The wrist of a 5 kg robot swings in a fork and holds the motor that turns the tool. Datum: where bend and tool axes cross; x toward the tool, y along the bend axis, in mm.

- Fork: 90 between cheeks, floor 90 behind the datum; swing ±120°.
- Bend reducer's output: face y 31, 54 across; ten M4 on 25, a 3 mm dowel on 47; peak 34 N m. Its screws can only go in from the other side.
- Hollow bearing stub: end face y -39.5, pilot 50, four M3 on 41.
- Tool reducer: seat x 86; flange 76, body 60, eight M3 on 69. Its 40 mm square motor reaches back to x -23.
- Wires enter through the stub, are tied to a bracket on two M4 (x -50, y -14 and -26, 21.5 above the datum) and plug in behind the motor, which must stay reachable.
- Zeroing: with the wrist straight, a 5 mm key slides from above into a slot in the fork's cheek on the stub's side, at x -35, and must enter the body too.
- IP54; 1,000 a year.

A motor, a reducer and a handful of wires have to fit between cheeks 90 mm apart, so the body is a thin shell: sand-cast A356 with one core, machined from four sides.

The rear is a box 84 mm wide and about 76 mm high, 3 mm clear of each cheek. It ends at x -57, so its corners swing at 69 mm, well inside the fork's floor. An opening of 66 x 62 mm there gives access to the plugs and takes a gasketed lid.

The front becomes a round nose of 86 mm. Bored to 76 mm for the tool reducer, it keeps a 5 mm wall.

On the bend side a 54 mm pilot centres the body on the output, with a web 6 mm thick behind it. The ten M4 go in through a 33.5 mm hole in the opposite wall, just wider than their heads on the 25 mm circle. The same hole later lets the wires in. The dowel lies in a slot, as the pilot already centres the joint.

The part in build123d (millimetres):

```python
"""Wrist body."""

import math
from collections import namedtuple
from functools import cache
from build123d import *

Holes = namedtuple("Holes", "face points d depth kind", defaults=["drill"])  # kind: drill, tap, ream, or a dowel's slot, which points at the face's origin
Bore = namedtuple("Bore", "face d depth lead", defaults=[0])  # lead: the chamfer at its mouth
Flat = namedtuple("Flat", "face w h r rise", defaults=[0, 9])  # a milled face; all up to rise above it is cut away
Notch = namedtuple("Notch", "face angle inner outer depth")  # a radial key slot; at zero a 5 mm key slides into the slots of both links
PITCH = {3: 0.5, 4: 0.7, 5: 0.8, 6: 1, 8: 1.25, 12: 1.75}
CLEAR = {3: 3.4, 4: 4.5, 5: 5.5, 6: 6.6, 8: 9, 12: 13.5}
RUN_OUT = 2.5  # pitches of drilled hole under a thread
DOWN = (Align.CENTER, Align.CENTER, Align.MAX)


def near(y, x=0, z=0):
    return Plane((x, y, z), (-1, 0, 0), (0, 1, 0))


def far(y, x=0, z=0):
    return Plane((x, y, z), (1, 0, 0), (0, -1, 0))


def front(x, y=0, z=0):
    return Plane((x, y, z), (0, 1, 0), (1, 0, 0))


def back(x, y=0, z=0):
    return Plane((x, y, z), (0, -1, 0), (-1, 0, 0))


def polar(r, angle, centre=(0, 0)):
    return centre[0] + r * math.cos(math.radians(angle)), centre[1] + r * math.sin(math.radians(angle))


def ring(pcd, count, start=0):
    return [polar(pcd / 2, start + 360 * k / count) for k in range(count)]


def corners(w, h, x=0, y=0):
    return [(x + a * w / 2, y + b * h / 2) for a, b in ((1, 1), (-1, 1), (-1, -1), (1, -1))]


def mirrored(points):
    """The same places, seen from the other side of a wall."""
    return [(-x, y) for x, y in points]


DRAFT = 1.1  # of the sand castings
STOCK = 2.5  # on their machined faces
ZERO_KEY = 5  # the slots by which each axis is zeroed
FLAT_FLANGE = 76
FLAT_FLANGE_T = 5
FLAT_BODY = 60
FLAT_OUT = 54
FLAT_L = 26
FLAT_CASE_POINTS = ring(69, 8, 22.5)
FLAT_INNER_POINTS = ring(25, 10)
FLAT_DOWEL_POINTS = ring(47, 1, 30)
FLAT_PILOT = 3.5
BEARING_BORE = 50
SLOT_PLAY, SLOT_TRAVEL = 0.04, 1  # a pilot or a first dowel centres each link; the dowel that clocks it lies in a slot, so their distance may stray
Bracket = namedtuple("Bracket", "t w foot leg screws")  # bent to a radius of t; the wires are tied to the back of its leg
TIE_BRACKET = Bracket(2, 22, 17, 30, [(-6, 10.5), (6, 10.5)])


def bracket_taps(face, bracket=TIE_BRACKET, depth=10.5):
    return Holes(face, bracket.screws, 4, depth, "tap")


CHEEK_Y = 52
J5_ZERO_X = -35
WRIST_REAR = -57
WRIST_BOX = 38
WRIST_Y = 42
WRIST_Z = 38
NOSE_R = 43
NOSE_X = 104
WRIST_ROOM = (66, 62, 10)
J5_OUT_Y = CHEEK_Y + FLAT_FLANGE_T - FLAT_L
J6_X = 86
WRIST_RECESS = Bore(near(WRIST_Y), FLAT_BODY + 3, WRIST_Y - J5_OUT_Y - FLAT_PILOT)
WRIST_PILOT = Bore(near(J5_OUT_Y + FLAT_PILOT), FLAT_OUT, FLAT_PILOT, 0.4)
WRIST_WEB = 6
WRIST_HOLES = Holes(near(J5_OUT_Y), FLAT_INNER_POINTS, CLEAR[4], WRIST_WEB)
WRIST_DOWEL = Holes(WRIST_HOLES.face, mirrored(FLAT_DOWEL_POINTS), 3, 4.5, "slot")
STUB_SEAT = Bore(far(-WRIST_Y), BEARING_BORE, 2.5, 0.4)
STUB_TAPS = Holes(STUB_SEAT.face.offset(-STUB_SEAT.depth), ring(41, 4, 15), 3, 6.5, "tap")
WRIST_ACCESS = Bore(far(-WRIST_Y), 33.5, WRIST_Y + J5_OUT_Y - WRIST_WEB)
NOSE_SEAT = Bore(front(NOSE_X), FLAT_FLANGE, NOSE_X - J6_X, 0.5)
NOSE_BORE = Bore(front(J6_X), FLAT_BODY + 1, 16)
NOSE_TAPS = Holes(NOSE_BORE.face, FLAT_CASE_POINTS, 3, 7, "tap")
WRIST_TIE_SEAT = Flat(back(WRIST_REAR + 7, -18, 20), 28, 20, 5.5, 8)
WRIST_TIE = bracket_taps(back(WRIST_TIE_SEAT.face.origin.X, -20, 11))
WRIST_ZERO = Notch(far(-WRIST_Y, J5_ZERO_X), 90, WRIST_Z - 9, WRIST_Z + 6, 6)
LID_TAPS = Holes(back(WRIST_REAR), corners(69, 61), 3, 8.5, "tap")


def dowel_slot(holes):
    (x, y), = holes.points
    with BuildSketch(holes.face) as sketch:
        with Locations((x, y)):
            SlotCenterToCenter(SLOT_TRAVEL, holes.d + SLOT_PLAY, math.degrees(math.atan2(y, x)))
    return sketch.sketch


def drill(*patterns):
    for holes in patterns:
        if holes.kind == "slot":
            extrude(dowel_slot(holes), -holes.depth, dir=holes.face.z_dir, mode=Mode.SUBTRACT)
            continue
        with Locations(holes.face), Locations(*holes.points):
            Cylinder(holes.d / 2, holes.depth, align=DOWN, mode=Mode.SUBTRACT)
            if holes.kind == "tap":
                Cylinder((holes.d - PITCH[holes.d]) / 2, holes.depth + RUN_OUT * PITCH[holes.d], align=DOWN, mode=Mode.SUBTRACT)
            if holes.kind == "ream":
                Cylinder(holes.d / 2 - 0.1, holes.depth + 1, align=DOWN, mode=Mode.SUBTRACT)


def bore(*seats):
    for seat in seats:
        with Locations(seat.face):
            Cylinder(seat.d / 2, seat.depth, align=DOWN, mode=Mode.SUBTRACT)
            if seat.lead:
                Cone(seat.d / 2, seat.d / 2 + seat.lead, seat.lead, align=DOWN, mode=Mode.SUBTRACT)


def mill(*flats):
    for flat in flats:
        extrude(panel(flat.face, flat.w, flat.h, flat.r), flat.rise, mode=Mode.SUBTRACT)


def panel(face, w, h, r=0):
    with BuildSketch(face) as sketch:
        RectangleRounded(w, h, r) if r else Rectangle(w, h)
    return sketch.sketch


def disc(face, d):
    with BuildSketch(face) as sketch:
        Circle(d / 2)
    return sketch.sketch


def outline(points, face=Plane.XZ):
    """A polygon; a third number rounds that corner."""
    with BuildSketch(face) as sketch:
        with BuildLine():
            Polyline(*[p[:2] for p in points], close=True)
        make_face()
        for x, y, r in [p for p in points if len(p) == 3]:
            fillet(sketch.vertices().sort_by_distance((x, y))[0], r)
    return sketch.sketch


def drafted(sketch, half, edge=0, parting=Plane.XZ):
    """A body drawn to both sides of its parting, with draft and rounded edges."""
    with BuildPart() as body:
        extrude(sketch, half, taper=DRAFT)
        if edge:
            fillet(max(body.faces(), key=lambda f: abs(parting.to_local_coords(f.center()).Z)).edges(), edge)
        mirror(about=parting)
    return body.part


def notch(*notches):
    for slot in notches:
        with BuildSketch(slot.face) as sketch:
            with PolarLocations((slot.inner + slot.outer) / 2, 1, slot.angle):
                SlotOverall(slot.outer - slot.inner, ZERO_KEY)
        extrude(sketch.sketch, -slot.depth, dir=slot.face.z_dir, mode=Mode.SUBTRACT)


@cache
def wrist_skin():
    with BuildPart() as skin:
        add(drafted(panel(far(0, (WRIST_BOX + WRIST_REAR - 20) / 2), WRIST_BOX - WRIST_REAR + 20, 2 * WRIST_Z + 1, 8), WRIST_Y, 5))
        split(bisect_by=front(WRIST_REAR))
        revolve(outline([(WRIST_BOX - 14, 0), (WRIST_BOX - 14, 30), (WRIST_BOX - 2, NOSE_R, 5), (NOSE_X, NOSE_R), (NOSE_X, 0)]), Axis.X)
    return skin.part


@cache
def wrist_room():
    with BuildPart() as room:
        extrude(panel(front(WRIST_REAR - 12), *WRIST_ROOM), WRIST_BOX - WRIST_REAR + 2)
        revolve(outline([(20, 0), (20, 29), (WRIST_BOX - 4, 29), (WRIST_BOX + 4, NOSE_R - 7, 4), (J6_X - 22, NOSE_R - 7, 4), (J6_X - 14, 28), (J6_X + STOCK, 28),
                         (J6_X + STOCK, FLAT_FLANGE / 2 - STOCK, 3), (NOSE_X + 12, FLAT_FLANGE / 2 - STOCK), (NOSE_X + 12, 0)]), Axis.X)
        extrude(disc(near(J5_OUT_Y - WRIST_WEB - 2), 76), 20, mode=Mode.SUBTRACT)  # boss for the bend reducer's output
        extrude(panel(front(WRIST_TIE.face.origin.X - STOCK, -24, 28), 32, 25, 4), 11, mode=Mode.SUBTRACT)  # lug for the tie bracket
    return room.part


with BuildPart() as wrist:
    add(wrist_skin())
    add(wrist_room(), mode=Mode.SUBTRACT)
    bore(WRIST_RECESS, WRIST_PILOT, STUB_SEAT, WRIST_ACCESS, NOSE_SEAT, NOSE_BORE)
    mill(WRIST_TIE_SEAT)
    drill(WRIST_HOLES, WRIST_DOWEL, STUB_TAPS, NOSE_TAPS, LID_TAPS, WRIST_TIE)
    notch(WRIST_ZERO)

result = wrist.part
```
